The rotor of our 370 W induction motor needs its conductor: bars through the core, joined at both ends.

The core is 60 mm long and 57.4 mm across, with 18 closed slots skewed by 15° from end to end. Each slot has 38 mm² and tapers from a round of 2.4 mm radius, centred 25.5 mm from the axis, to one of 1 mm at 17.5 mm.

The field turns at 3000 rpm and the shaft should run at about 2800, so the conductor may lose 370 × 200 / 2800 = 26 W. Rated torque is 1.26 Nm, with peaks of 4.5 Nm, in a gap field of 0.52 T rms.

A 20.1 mm shaft is pressed through the core afterwards, and the rotor must then pass a 58 mm bore. Beyond each end of the core 30 mm is free. The motor is closed, so the air inside needs stirring. The rotor is balanced by removing metal, which you should provide at both ends. 50,000 a year.

Liquid metal fills the closed, skewed slots and joins the bars at both ends in one shot, so the cage is die-cast through the core.

Each bar carries about 1.26 / (18 × 0.52 × 0.06 × 0.0288) = 78 A. A380 casts well but conducts less than half as well as pure aluminium. At about 0.08 µΩm hot, a bar has 0.13 mΩ, and all 18 lose 14 W. The end rings add about 7 W, which keeps the total inside the 26 W allowed. The speed is still to be tested.

A ring carries 1 / (2 sin 10°) = 2.9 times a bar's current. At 9 mm thick it has 150 mm², four times a bar's section. Its 22 mm bore clears the shaft, so only the steel core takes the press fit.

Each ring has six vanes, 8 mm high, to stir the air. Between them stand six pegs of about 0.36 g, which are cut back for balance. The rims have flat lands, where the gate is cut off; they too pass the 58 mm bore.

The part in build123d (millimetres):

```python
"""Cage."""

from build123d import *

CORE_DRAFT = 3
UP = (Align.CENTER, Align.CENTER, Align.MIN)
FLIP = Rot(X=180)
CORE_L = 60
SLOTS = 24
BARS, SKEW, BAR_OUT, BAR_IN = 18, 360 / SLOTS, (25.5, 2.4), (17.5, 1)  # centre and radius of a bar's two ends
RING_IN, RING_OUT, RING_T, VANES, VANE_H, GATE_LAND = 11, 28.2, 9, 6, 8, (12, 3)


def turned(points, round_at=(), radius=1):
    """A body of revolution about Z from (r, z) corners; those in round_at are rounded."""
    with BuildPart() as body:
        with BuildSketch(Plane.XZ) as section:
            with BuildLine():
                Polyline(points, close=True)
            make_face()
            if round_at:
                fillet([section.vertices().sort_by_distance(points[k])[0] for k in round_at], radius)
        revolve(axis=Axis.Z)
    return body.part


def bars():
    """The skewed bars of the cage."""
    (x1, r1), (x0, r0) = BAR_OUT, BAR_IN
    with BuildSketch() as section:
        with BuildLine():
            ThreePointArc((x1, -r1), (x1 + r1, 0), (x1, r1))
            Line((x1, r1), (x0, r0))
            ThreePointArc((x0, r0), (x0 - r0, 0), (x0, -r0))
            Line((x0, -r0), (x1, -r1))
        make_face()
    bar = Solid.extrude_linear_with_rotation(section.face(), (0, 0, 0), (0, 0, CORE_L), SKEW)
    return [Rot(Z=k * 360 / BARS) * bar for k in range(BARS)]


def end_ring():
    with BuildPart() as ring:
        add(turned([(RING_IN, 0), (RING_OUT, 0), (RING_OUT - 0.3, RING_T), (RING_IN + 0.7, RING_T)], round_at=(2, 3), radius=0.8))
        with GridLocations(0, 2 * RING_OUT - 2, 1, 2):  # flat lands, where the gate is cut off
            Box(GATE_LAND[0], 2, GATE_LAND[1], align=UP)
        middle = RING_OUT - 6
        with BuildSketch(Plane.XY.offset(RING_T)):  # vanes stir the air inside
            with PolarLocations(middle, VANES):
                SlotOverall(8, 2.8)
        extrude(amount=VANE_H, taper=CORE_DRAFT)
        with Locations(Pos(0, 0, RING_T)), PolarLocations(middle, VANES, 180 / VANES):  # pegs, which are cut back to balance the rotor
            Cone(2.5, 2.1, VANE_H, align=UP)
    return ring.part


with BuildPart() as cage:
    add(bars())
    with Locations(Pos(0, 0, CORE_L), FLIP):
        add(end_ring())

result = cage.part
```
